30,000 of these a year close the battery packs of a small drone from above, permanently. A pack slides into a tunnel in the aircraft, and must not go in upside down.

From the middle of the pack's front end, at half height, in mm:
- The tray below is 48.5 long and 19.4 wide, with 1.05 walls and nearly square long edges. It has 1.2 holes, 2.5 deep, at ±7.7, 2.0 back.
- The tunnel's roof is 5.3 up. The tunnel is 19.7 wide, and its upper corners are cut at 45° by about 1.8.
- The cell is 17 wide with rounded edges; its top is 3.45 up, and it swells a little with age.
- A socket 6.4 wide, 3.6 high and 4.4 long sits at the front, 0.8 back, and must stay put when the plug is drawn. Against its rear stands its board, 16 wide, 6.4 high and 0.8 thick; the cell starts 7.25 back.
- Resistance to fire is required.

The lid is flame-retardant ABS, moulded, and joined to the tray by ultrasonic welding, which needs no screws or glue in a thin wall.

Along each long wall runs a pointed ridge 0.3 mm high. It concentrates the vibration, melts first and makes the seam. Two 1.0 mm pins drop into the tray's holes and line the front ends up for the weld. Their 0.1 mm of play all round would let the lid's back end swing 0.6 mm sideways, onto the cell, so the welding nest must guide the sides of both halves there.

The long upper edges are cut at 45° by 1.8 mm to match the tunnel. Turned over, the pack would offer the tray's nearly square edges to the tunnel's cut corners, and they do not fit.

The lid is 5.1 mm high, 0.2 mm below the tunnel's roof. Its inside is 4.05 mm up, which leaves 0.6 mm over the cell for swelling. Lips in front hold the upper half of the socket against the plug's pull, and a rib behind the socket's board takes the push.

CAD program (CadQuery, mm):

```python
"""Battery lid."""

import math
import cadquery as cq

DRAFT = 1
PLAY = 0.2  # between moulded faces that run or slip
BATTERY_L = 48.5
BATTERY_W = 19.4
BATTERY_H = 10.2
CASE_WALL = 1.05
CASE_CHAMFER = 0.4
CASE_KEY = 1.8  # the lid's long edges are chamfered, so the pack enters only the right way up
PROTECTION_BOARD = (16, 0.8, 6.4)
CASE_PINS = [(side * 7.7, 2.0) for side in (1, -1)]
POWER_PLUG = (6.4, 4.4, 3.6)
SOCKET_LIP = 0.8
WELD_RIDGE = 0.3
PROTECTION_Y = SOCKET_LIP + POWER_PLUG[1]


def pin(d, z0, z1, at=(0, 0), draft=DRAFT):
    """A boss or a core pin of diameter d at z0, narrowing toward z1."""
    foot = cq.Plane(origin=(*at, z0), xDir=(1, 0, 0), normal=(0, 0, z1 - z0))
    return cq.Workplane(foot).circle(d / 2).extrude(abs(z1 - z0), taper=draft)


def pad(x0, x1, y0, y1, z0, z1, draft=DRAFT):
    """A rectangular rib or pocket, narrowing from z0 toward z1."""
    foot = cq.Plane(origin=((x0 + x1) / 2, (y0 + y1) / 2, z0), xDir=(1, 0, 0), normal=(0, 0, z1 - z0))
    return cq.Workplane(foot).rect(x1 - x0, y1 - y0).extrude(abs(z1 - z0), taper=draft)


def case_block(inset=0):
    """The upper half of the case as one solid, or the room inside it."""
    deep, corner = BATTERY_H / 2 - inset, (BATTERY_W + BATTERY_H) / 2 - CASE_KEY - math.sqrt(2) * inset
    plan = cq.Sketch().rect(BATTERY_W - 2 * inset, BATTERY_L - 2 * inset).vertices().fillet(1.4 - inset)
    block = cq.Workplane("XY", origin=(0, BATTERY_L / 2, 0)).placeSketch(plan).extrude(deep, taper=DRAFT)
    if not inset:
        block = block.faces(">Z").edges().filter(lambda edge: edge.Center().y < BATTERY_L / 2).chamfer(CASE_CHAMFER)
    key = (
        cq.Workplane("XZ")
        .polyline([(-corner, 0), (corner, 0), (0, corner)])
        .close()
        .extrude(1.5 * BATTERY_L, both=True)
    )
    return block.intersect(key)


def make_battery_lid():
    width, _, height = POWER_PLUG
    deep, high, behind = BATTERY_H / 2, (height + PLAY) / 2, PROTECTION_Y + PROTECTION_BOARD[1] + 0.05
    lid = case_block().cut(case_block(CASE_WALL))
    lid = lid.union(pad(-width / 2 - 1.2, width / 2 + 1.2, CASE_WALL - 0.5, PROTECTION_Y - 0.05, deep - 0.5, 0, 0.5))
    lid = lid.union(pad(-2.4, 2.4, behind, behind + 1.15, deep - 0.5, 0, 0.5))  # takes the plug's push off the cell
    for at in CASE_PINS:
        lid = lid.union(pin(3.2, deep, 0, at).intersect(case_block(CASE_WALL / 2)))
    lid = lid.cut(pad(-(width + PLAY) / 2, (width + PLAY) / 2, SOCKET_LIP - PLAY / 2, PROTECTION_Y, 0, high, 0))
    lid = lid.cut(pad(0.5 - width / 2, width / 2 - 0.5, -1, 2, 0, high, 0))  # the lips beside it keep the socket in
    lid = lid.cut(pad(-2.3, 2.3, CASE_WALL + 0.1, PROTECTION_Y, -0.1, deep - CASE_WALL, 0.5))

    for side in (1, -1):  # energy directors, which melt in the weld
        x = side * (BATTERY_W - CASE_WALL) / 2
        lid = lid.union(
            cq.Workplane("XZ", origin=(0, BATTERY_L / 2, 0))
            .polyline([(x - WELD_RIDGE, 0), (x + WELD_RIDGE, 0), (x, -WELD_RIDGE)])
            .close()
            .extrude((BATTERY_L - 4) / 2, both=True)
        )
    for at in CASE_PINS:  # they set the halves to each other for welding
        lid = lid.union(pin(1.0, 0, -1.2, at, 4))
    return lid


result = make_battery_lid()
```
